This piece carries the climber's electronics, about 0.3 kg, and takes 10 N from the tether's plug. Wired parts must stay on it when the cover lifts off. A fan in the cover sucks air in through the rear.

Millimetres: x from the centre line, y from the rear face, z from the underside. End frames stand 161.2 apart, the cover's front wall is at y 84.2, and its bevel starts at z 27.6.

Below: M3 at x 52, −67, y 19, 66. Press-in board posts, 4.2 holes, at x −59.5, −11.5, 8.5, 43.5, y 7.5, 77.5. End frames' 2.2 screws at x ±76, y 27, 58.

Rear, as (x, z): socket 16.2 at (67.5, 13.1), lamp 5.1 at (58, 21.6), M2 at (57, 6.1) and (75.5, 23.1), motor cables' 6 mm grommets at (39, 14.1) and (−33, 14.1).

Five a year.

Socket, lamp and motor cables all sit at the rear. If floor and rear wall are one piece, they can be wired on the bench and stay put when the cover comes off.

That makes an angle with a single bend, laser-cut from 1 mm aluminium 5052-H32 and painted. The inside radius is 1 mm. At 1 mm the sheet also holds the press-in board posts.

It is 160.6 mm wide, with 0.3 mm to each end frame, and 84 mm deep, 0.2 mm short of the cover's front wall. The rear wall rises to 27.6 mm, where the cover's bevel takes over.

The grommet holes belong to a row of seven 6 mm holes at a pitch of 18 mm. The other five are vents, with fourteen 3.2 mm holes above and below them. Together they open about 250 mm² for the fan.

CAD program (CadQuery, mm):

```python
"""Housing base. Floor and rear wall in one, so that socket, lamp and the gear motors' leads are wired before the cover goes on.

Drawn in its place on the robot: the rear face lies on y = 100 and the underside on z = 45.4.
"""

import cadquery as cq

NUTS = {1.6: (3.2, 1.3), 2: (4, 1.6), 2.5: (5, 2), 3: (5.5, 2.4), 5: (8, 4.7)}  # across flats, height
CLEAR = {1.6: 1.8, 2: 2.2, 2.2: 2.4, 2.5: 2.7, 3: 3.4}  # clearance holes
PLATE_T = 4
PLATE_Z = 27
DECK = PLATE_Z + PLATE_T  # top of the robot's chassis, below the housing
HOUSING_W, HOUSING_Y0, HOUSING_Y1, HOUSING_TOP, HOUSING_BEVEL = 164, 100, 185, 82, 9
SHEET_T = 0.8
BASE_T = 1
BASE_BEND = 1
PANEL_Y = HOUSING_Y0 + BASE_T
PANEL_TOP = HOUSING_TOP - HOUSING_BEVEL
LEG_L = 12
HOUSING_Z = DECK + NUTS[3][1] + LEG_L
FLOOR_Z = HOUSING_Z + BASE_T
FRAME_RIM = 1.5
FRAME_PLAY = 0.2
COVER_W = HOUSING_W - 2 * FRAME_RIM
BASE_W, BASE_Y1 = COVER_W - 2 * FRAME_PLAY, HOUSING_Y1 - SHEET_T - FRAME_PLAY
FRAME_SCREWS = (127, 158)
FRAME_SCREW_X = 76
PILLARS = [(x, y) for x in (52, -67) for y in (119, 166)]
VENT_PITCH, VENT_COUNT, VENT_Z, VENT_STEP = 18, 7, 59.5, 6.5
LARGE_VENT_D, LARGE_VENT_X, SMALL_VENT_D = 6, 39, 3.2
LARGE_VENTS = [(LARGE_VENT_X - VENT_PITCH * k, VENT_Z) for k in range(VENT_COUNT)]
SMALL_VENTS = [(x + VENT_PITCH / 2, z + step) for x, z in LARGE_VENTS for step in (-VENT_STEP, VENT_STEP)]
SOCKET_X = 67.5
SOCKET_Z = 58.5
SOCKET_HOLE = 16.2
BEZEL_SCREWS = [(57, 51.5), (75.5, 68.5)]  # x, z
LAMP_X = 58
LAMP_Z = 67
LAMP_HOLE = 5.1
POWER_AT = (-35.5, 142.5)
POWER_HOLES = [(x, y) for x in (-24, 24) for y in (-35, 35)]
BOARD_POST_D = 4.2
CONTROL_AT = (26, 142.5)
CONTROL_HOLES = [(x, y) for x in (-17.5, 17.5) for y in (-35, 35)]


def about(centre, points):
    return [(centre[0] + x, centre[1] + y) for x, y in points]


REAR_HOLES = [(LARGE_VENT_D, LARGE_VENTS), (SMALL_VENT_D, SMALL_VENTS), (SOCKET_HOLE, [(SOCKET_X, SOCKET_Z)]), (LAMP_HOLE, [(LAMP_X, LAMP_Z)]),
              (CLEAR[2], BEZEL_SCREWS)]
FRAME_HOLES = [(s * FRAME_SCREW_X, y) for s in (1, -1) for y in FRAME_SCREWS]
BOARD_POSTS = about(CONTROL_AT, CONTROL_HOLES) + about(POWER_AT, POWER_HOLES)
BASE_HOLES = [(CLEAR[3], PILLARS), (BOARD_POST_D, BOARD_POSTS), (CLEAR[2.2], FRAME_HOLES)]

base = (
    cq.Workplane("YZ", origin=(-BASE_W / 2, 0, 0))
    .polyline([(HOUSING_Y0, HOUSING_Z), (BASE_Y1, HOUSING_Z), (BASE_Y1, FLOOR_Z), (PANEL_Y, FLOOR_Z), (PANEL_Y, PANEL_TOP), (HOUSING_Y0, PANEL_TOP)])
    .close()
    .extrude(BASE_W)
)
for y, z, radius in ((PANEL_Y, FLOOR_Z, BASE_BEND), (HOUSING_Y0, HOUSING_Z, BASE_BEND + BASE_T)):
    base = base.edges(cq.selectors.NearestToPointSelector((0, y, z))).fillet(radius)

for d, places in BASE_HOLES:
    base = base.cut(cq.Workplane("XY", origin=(0, 0, HOUSING_Z)).pushPoints(places).circle(d / 2).extrude(BASE_T))
for d, places in REAR_HOLES:
    base = base.cut(cq.Workplane("XZ", origin=(0, HOUSING_Y0, 0)).pushPoints(places).circle(d / 2).extrude(-BASE_T))

result = base
```
